Datum: middle of the plane on which the part rests; x along it, y away from the devices, z toward the fitter.
- Holds a neutral and an earth bar apart in a 400 V distribution board: 5.5 mm clearance, 6.3 mm creepage.
- Rests on three posts, 8 mm across, at x 0 and ±158 mm, each with a 3.9 x 13 mm tapping screw.
- Bars: 140 x 11 x 18 mm high, centred at x ±80. Each has a 4.3 mm hole 10 mm to the right of its centre, for a 3.9 x 30 screw.
- Circuit wires enter from the -y side. The supply core enters at each bar's centre from either side, through a 10 mm hole 7 mm above the bar's underside.
- Loads: 190 N on a supply core toward -y; screwdriver torque on the bars.
- Room: y -39 to 12, and 28 mm behind the datum.
- Glow wire 960 °C. 50,000 a year.

The 960 °C glow wire rules the material: polycarbonate V0, injection moulded in a tool without slides.

The part is a channel 330 x 19 mm with a 2 mm top and a 6 mm skirt for stiffness between posts. On it are two beds with 0.25 mm of play round the bars. The bars' ends are 20 mm apart; less the 7.4 mm head of the middle screw, 12.6 mm remains.

Each bed is open toward the devices above a 1 mm kerb, and its back wall stops the circuit wires. At the supply core a 14 mm gap opens both sides. End cheeks and kerb hold the bar against the pull and the screwdriver's torque.

The pull also tips the bar: 190 x 7 / 5.5 = 242 N on its screw. That screw runs 12 mm into a blind boss, so its tip stays insulated. The pilot hole is 3.4 mm, 0.87 of the screw, because polycarbonate cracks under hoop stress.

CAD program (build123d, mm):

```python
"""Bar carrier. Insulates the neutral bar from the earth bar; it rests on the posts at z = 0"""

from build123d import *

EDGE_R = 1.5
DRAFT, RIB_DRAFT = 1, 0.5
WALL = 2
RIB = 1.2
INSIDE_R = 0.6
ENTRY_PITCH = 160
POST_D = 8
CLEAR_D = 4.3
BAR_L = 140
BAR_W = 11
BAR_H = 18
FIRST_WAY_X = 10
CARRIER_L = 330
CARRIER_W = 19
CARRIER_SCREW_PITCH = 158
SKIRT_H, SKIRT_T, BED_PLAY, CHEEK, KERB, MAIN_GAP = 6, 1.5, 0.25, 1, 1, 14
BAR_PILOT_D, BAR_PILOT_L = 3.4, 13  # wider than in ABS, as polycarbonate cracks under hoop stress
BAR_SCREW_X = FIRST_WAY_X  # the fixing screw takes the place of one way, beside the main one
BAR_XS = [-ENTRY_PITCH / 2, ENTRY_PITCH / 2]
UP = (Align.CENTER, Align.CENTER, Align.MIN)


def level(z):
    return Plane.XY.offset(z)


beds, bosses = [(x, 0) for x in BAR_XS], [(x + BAR_SCREW_X, 0) for x in BAR_XS]
with BuildPart() as carrier:
    # Channel, screwed down at both ends of each bar
    with BuildSketch(level(-SKIRT_H)):
        RectangleRounded(CARRIER_L, CARRIER_W, WALL)
    extrude(amount=SKIRT_H + WALL, taper=DRAFT)
    with BuildSketch(level(-SKIRT_H)):
        RectangleRounded(CARRIER_L - 2 * SKIRT_T, CARRIER_W - 2 * SKIRT_T, EDGE_R)
    extrude(amount=SKIRT_H, taper=DRAFT, mode=Mode.SUBTRACT)
    fillet(carrier.edges().group_by(Axis.Z)[-2], INSIDE_R)
    with GridLocations(CARRIER_SCREW_PITCH, 0, 3, 1):
        Cylinder(CLEAR_D / 2, WALL, align=UP, mode=Mode.SUBTRACT)

    # A fenced bed for each bar, open toward the devices, and toward the entry at the main way
    with BuildSketch(level(WALL)):
        with Locations(beds):
            RectangleRounded(BAR_L + 2 * (WALL + BED_PLAY), BAR_W + 2 * (WALL + BED_PLAY), WALL)
    extrude(amount=BAR_H, taper=RIB_DRAFT)
    with BuildSketch(level(WALL)):
        with Locations(beds):
            Rectangle(BAR_L + 2 * BED_PLAY, BAR_W + 2 * BED_PLAY)
    extrude(amount=BAR_H, taper=-RIB_DRAFT, mode=Mode.SUBTRACT)
    with BuildSketch(level(WALL + KERB)):
        with Locations(beds):
            Rectangle(BAR_L - 2 * CHEEK, CARRIER_W, align=(Align.CENTER, Align.MAX))
            Rectangle(MAIN_GAP, 2 * CARRIER_W)
    extrude(amount=BAR_H, taper=-DRAFT, mode=Mode.SUBTRACT)

    # A blind boss under each bar takes its screw
    with BuildSketch(level(-BAR_PILOT_L)):
        with Locations(bosses):
            Circle(POST_D / 2)
    extrude(amount=BAR_PILOT_L, taper=-RIB_DRAFT)
    with BuildSketch(level(SKIRT_T - SKIRT_H)):
        with Locations(bosses):
            Rectangle(RIB, CARRIER_W - SKIRT_T)
    extrude(amount=SKIRT_H - SKIRT_T, taper=-RIB_DRAFT)
    with BuildSketch(level(WALL)):
        with Locations(bosses):
            Circle(BAR_PILOT_D / 2)
    extrude(amount=-BAR_PILOT_L, taper=RIB_DRAFT, mode=Mode.SUBTRACT)

result = carrier.part
```
